This is the removable side of a robot's upper arm; 200 a year. Origin: shoulder axis, x towards the elbow, y down when seen from outside with the elbow on the right, heights outwards from the arm's joint face.

- Joint face: M6 threads at (115, ±36.5) and (150, ±40), 6 mm dowels at (132, ±38.5).
- Shoulder bearing, 116 outside, at height 2 to 10; a 100 mm spigot passes it.
- Elbow stub at x = 290: Ø60, its Ø80 flange at height 10, four M4 on 71, at 45° to x.
- Cover at height 24: M4 at (38.5, ±57) and (264.5, ±40); edge R78.5 round the shoulder, R53 round x = 293.
- Cable clips: M5 at (122, −14.5), height 16, and (234, −14), height 13.
- Harness plug: M4 at (186, ±21), height 8.
- Setting pins, 4 mm: (−66.5, 0) and (251, 22.5).
- Angle scale on the turret, below the shoulder: index mark on the rim at (−78.6, 0), height 18.

Motor plugs behind (149, ±7.5) must stay reachable. The elbow pushes with 270 N. Both pivots must line up with gear seats across the arm.

Bosses at five heights, a rim and two bearing places in one piece suit a casting, and 200 a year suits sand. I use A356 with a 5 mm web and a rim up to the cover's face at 24 mm. The rim stiffens the plate and, with the cover, encloses the leads, which stand up to 14 mm above it where they cross the shoulder.

The inner face is flat, so it lies down in the mould and is milled in one pass. The shoulder bearing presses in from outside against a 2 mm shoulder, whose 111 mm opening clears the spigot. It also gets retaining compound, as about 27 °C of warming takes up the 0.03 mm press in aluminium. A ring round the seat stands 5 mm out of the web. At the elbow, a boss with a 60 mm bore takes the stub.

Both seats are finished in one set-up. The dowel holes are reamed together with the arm while mandrels hold the pivots in line, so drilling errors don't tilt the axes. A window of about 38 × 52 mm opens the way to the motor plugs. Clips and plug get milled pads at their own heights.

The part in CadQuery (millimetres):

```python
"""Support cheek, in the upper arm's frame: the joint face lies at z = -62, and heights run towards -z. J2 is the shoulder, J3 the elbow."""

import math
import cadquery as cq

ARM_LENGTH = 290  # J2 to J3
WALL = 5  # castings
STOCK = 2  # left on cast faces for machining
DRAFT = math.tan(math.radians(1.1))
LEAD = 0.5  # lead-in chamfers
PRESS = 0.03
ZERO_PIN = 4  # each link has a hole that lines up with the next one's at zero, for a setting pin
PITCH = {3: 0.5, 4: 0.7, 5: 0.8, 6: 1, 10: 1.5, 20: 1.5}
CLEAR = {3: 3.4, 4: 4.5, 5: 5.5, 6: 6.6, 10: 11}  # ISO 273
SINK = {3: 6.5, 4: 8, 5: 10, 6: 11}  # room for a cap screw's head
J2_BEARING = {"bore": 100, "od": 116, "width": 8}
J3_BEARING = {"bore": 60, "od": 78, "width": 10}
DOWEL_D = 6


def top(z, x=0, y=0):
    return cq.Workplane("XY", origin=(x, y, z))


def under(z, x=0, y=0):
    return cq.Workplane(cq.Plane((x, y, z), (1, 0, 0), (0, 0, -1)))


def minus_x(x, y=0, z=0):
    return cq.Workplane(cq.Plane((x, y, z), (0, 1, 0), (-1, 0, 0)))


def polar(r, angle):
    return r * math.cos(math.radians(angle)), r * math.sin(math.radians(angle))


def pairs(*points):
    return [(x, side * y) for x, y in points for side in (1, -1)]


def around(at, circles, inset=0):
    """The outline that runs anticlockwise round circles (x, y, r) on their tangents. A negative r is a hollow."""
    circles = [(x, y, r - inset) for x, y, r in circles]
    normals = [
        math.atan2(b[1] - a[1], b[0] - a[0]) - math.acos((a[2] - b[2]) / math.dist(a[:2], b[:2]))
        for a, b in zip(circles, circles[1:] + circles[:1])
    ]

    def point(c, t):
        return c[0] + c[2] * math.cos(t), c[1] + c[2] * math.sin(t)

    outline = at.moveTo(*point(circles[0], normals[-1]))
    for k, c in enumerate(circles):
        start, end = normals[k - 1], normals[k]
        sweep = (end - start) % math.tau if c[2] > 0 else -((start - end) % math.tau)
        outline = outline.threePointArc(point(c, start + sweep / 2), point(c, end))
        outline = outline.lineTo(*point(circles[(k + 1) % len(circles)], end))
    return outline.close()


def oblong(x0, x1, y0, y1, r):
    """The corner circles of a rounded rectangle."""
    return [(x0 + r, y0 + r, r), (x1 - r, y0 + r, r), (x1 - r, y1 - r, r), (x0 + r, y1 - r, r)]


def drafted(circles, z0, z1, inset=0, slope=DRAFT):
    """A prism that narrows from z0 to z1."""
    wide = around(top(z0), circles, inset).val()
    narrow = around(top(z1), circles, inset + slope * abs(z1 - z0)).val()
    return cq.Workplane(obj=cq.Solid.makeLoft([wide, narrow], True))


def turned(profile, at):
    """A solid of revolution from corners (r, z), at each point of a workplane."""
    solid = cq.Workplane("XZ").polyline(profile).close().revolve(360, (0, 0, 0), (0, 1, 0)).val()
    return at.eachpoint(lambda loc: solid.moved(loc), True)


def boss(d, height, at, sunk=1):
    """A drafted round boss, d across at its top."""
    return turned([(0, -sunk), (d / 2 + 2 * DRAFT * (height + sunk), -sunk), (d / 2, height), (0, height)], at)


POINT = 0.3  # a 118 degree drill's point, in diameters


def mouth(d, depth, above, lead=0):
    r = d / 2
    rim = [(r + lead, above), (r + lead, 0), (r, -lead)] if lead else [(r, above)]
    return [(0, above), *rim, (r, -depth)]


def faced(at, above=STOCK + 4, reach=900):
    """All that stands above the workplane is milled off."""
    return at.rect(reach, reach).extrude(above)


def spot_faced(at, d, above=STOCK + 1, depth=0):
    return turned([*mouth(d, depth, above), (0, -depth)], at)


def recessed(at, circles, above=STOCK + 1):
    return around(at, circles).extrude(above)


def bored(at, d, depth, lead=LEAD):
    """A seat: H7, but N7 for the pressed bearing, whose seat is drawn PRESS under size (JS7 on d)."""
    return turned([*mouth(d, depth, 0.2, lead), (0, -depth)], at)


def drilled(at, d, depth, above=STOCK + 1):
    return turned([*mouth(d, depth, above), (0, -depth - POINT * d)], at)


def finished(at, d, depth, core, run_out, lead=0):
    """A reamed or tapped hole, with the end of its core drill below."""
    end = depth + run_out
    return turned([*mouth(d, depth, 0.2, lead), (core / 2, -depth), (core / 2, -end), (0, -end - POINT * core)], at)


def reamed(at, d, depth, lead=LEAD):
    return finished(at, d, depth, d - 0.2, 1, lead)


def zero_hole(at, depth):
    return reamed(at, ZERO_PIN, depth, 0)


def tapped(at, d, depth):
    return finished(at, d, depth, d - PITCH[d], 2 * PITCH[d])


J2_ZERO_R = 66.5
SHOULDER_R, ARM_END_R, ARM_END, WAIST = 79, 53.5, ARM_LENGTH + 3, (114, 217.5, 160)
ARM_OUTLINE = [(0, 0, SHOULDER_R), (WAIST[0], -WAIST[1], -WAIST[2]), (ARM_END, 0, ARM_END_R), (WAIST[0], WAIST[1], -WAIST[2])]
ARM_INSIDE = 62
ARM_WEB = 67
ARM_RIM = 86
ARM_COVER_SCREWS = pairs((38.5, 57), (264.5, 40))
BRIDGE_SCREWS = pairs((115, 36.5), (150, 40))
BRIDGE_DOWELS = pairs((132, 38.5))


def side_tray():
    """One side of the upper arm: a web with a rim, and the bosses of the cover's screws."""
    rim = -(ARM_RIM + STOCK)
    hollow = drafted(ARM_OUTLINE, rim - 1, -ARM_WEB, WALL, 1.5 * DRAFT).faces(">Z").edges().fillet(3)
    return (
        drafted(ARM_OUTLINE, STOCK - ARM_INSIDE, rim)
        .cut(hollow)
        .union(boss(11, ARM_RIM + STOCK - ARM_WEB, under(-ARM_WEB).pushPoints(ARM_COVER_SCREWS)))
    )


STUB_SEAT = 72
CHEEK_SEAT = 70
J2_RING, J3_STUB = under(-STUB_SEAT), under(-STUB_SEAT, ARM_LENGTH)
J3_STUB_FLANGE, J3_ZERO = (80, 71, 4), (45, 150)  # diameter, bolt circle and screws; radius and angle
CLIPS = {"J2": {"x": 122, "seat": 78, "screw": 14.5}, "J3": {"x": 234, "seat": 75, "screw": 14}}
CLIP_SEATS = {joint: under(-clip["seat"], clip["x"]) for joint, clip in CLIPS.items()}
CLIP_SCREWS = {joint: CLIP_SEATS[joint].pushPoints([(0, clip["screw"])]) for joint, clip in CLIPS.items()}
CLIP_RECESS = oblong(-9, 9, -15, 25, 6.5)
JUNCTION_X = 194
JUNCTION, JUNCTION_SCREWS = under(-CHEEK_SEAT, JUNCTION_X), pairs((-8, 21))  # the harness parts here, between the clips


def cheek_skin():
    land = STUB_SEAT + STOCK - ARM_WEB
    ring = [(0, -1), (J2_BEARING["od"] / 2 + 7.5, -1), (J2_BEARING["od"] / 2 + 3.5, land), (0, land)]
    skin = (
        side_tray()
        .union(turned(ring, under(-ARM_WEB)))
        .union(boss(J3_STUB_FLANGE[0] - 1, land, under(-ARM_WEB, ARM_LENGTH)))
    )
    for _, y in BRIDGE_DOWELS:
        skin = skin.union(drafted(oblong(105, 159, y - 10, y + 10, 6), 1 - ARM_WEB, -CHEEK_SEAT - STOCK))
    for clip in CLIPS.values():
        pad = oblong(clip["x"] - 7, clip["x"] + 7, -22, 12, 5)
        skin = skin.union(drafted(pad, 1 - ARM_WEB, -clip["seat"] - STOCK, slope=2 * DRAFT))
    skin = skin.union(drafted(oblong(JUNCTION_X - 15, JUNCTION_X, -27, 27, 5), 1 - ARM_WEB, -CHEEK_SEAT - STOCK))
    for x, bore in ((0, J2_BEARING["od"] - 5), (ARM_LENGTH, J3_BEARING["bore"])):
        skin = skin.cut(boss(bore - 2 * STOCK - 1, 20, top(-STUB_SEAT - STOCK - 5, x), 0))
    return skin.cut(drafted(oblong(132, 170, -26, 26, 14), -ARM_WEB - 1, 3 - ARM_INSIDE, slope=2 * DRAFT))  # way to the J3 motor's plugs


CHEEK_SEATS = under(-CHEEK_SEAT).pushPoints(BRIDGE_SCREWS)
CHEEK_CUTS = {
    "inner face": faced(top(-ARM_INSIDE)),
    "rim": faced(under(-ARM_RIM)),
    "J2 bearing face": spot_faced(J2_RING, J2_BEARING["od"] + 9),
    "J2 bearing seat": bored(J2_RING, J2_BEARING["od"] - PRESS, J2_BEARING["width"]),
    "J2 bearing shoulder": spot_faced(J2_RING, J2_BEARING["od"] - 5, above=0.2, depth=STUB_SEAT - ARM_INSIDE + 0.5),
    "J2 zero hole": zero_hole(top(-ARM_INSIDE, -J2_ZERO_R), WALL + 2),
    "J3 zero hole": zero_hole(top(-ARM_INSIDE, ARM_LENGTH).pushPoints([polar(*J3_ZERO)]), WALL + 2),
    "scale index": drilled(minus_x(0.4 - SHOULDER_R, 0, 6 - ARM_RIM), 2.5, 0.5, 0.2),  # faces the middle tick of the turret's scale
    "J3 stub face": spot_faced(J3_STUB, J3_STUB_FLANGE[0] + 1),
    "J3 stub seat": bored(J3_STUB, J3_BEARING["bore"], STUB_SEAT - ARM_INSIDE + 0.5),
    "J3 stub threads": tapped(J3_STUB.polarArray(J3_STUB_FLANGE[1] / 2, 180 / J3_STUB_FLANGE[2], 360, J3_STUB_FLANGE[2]), 4, 11.5),
    "screw seats": spot_faced(CHEEK_SEATS, SINK[6], 3),
    "screw holes": drilled(CHEEK_SEATS, CLEAR[6], 9),
    "dowel holes": reamed(top(-ARM_INSIDE).pushPoints(BRIDGE_DOWELS), DOWEL_D, 11),
    "J2 clip seat": recessed(CLIP_SEATS["J2"], CLIP_RECESS),
    "J3 clip seat": recessed(CLIP_SEATS["J3"], CLIP_RECESS),
    "plug seat": recessed(JUNCTION, oblong(-17, 2, -30, 30, 6.5)),
    "plug threads": tapped(JUNCTION.pushPoints(JUNCTION_SCREWS), 4, CHEEK_SEAT - ARM_INSIDE + 1.5),
    "J2 clip thread": tapped(CLIP_SCREWS["J2"], 5, 8),
    "J3 clip thread": tapped(CLIP_SCREWS["J3"], 5, 8),
    "cover threads": tapped(under(-ARM_RIM).pushPoints(ARM_COVER_SCREWS), 4, 9),
}

cheek = cheek_skin()
for tool in CHEEK_CUTS.values():
    cheek = cheek.cut(tool, clean=False)

result = cheek
```
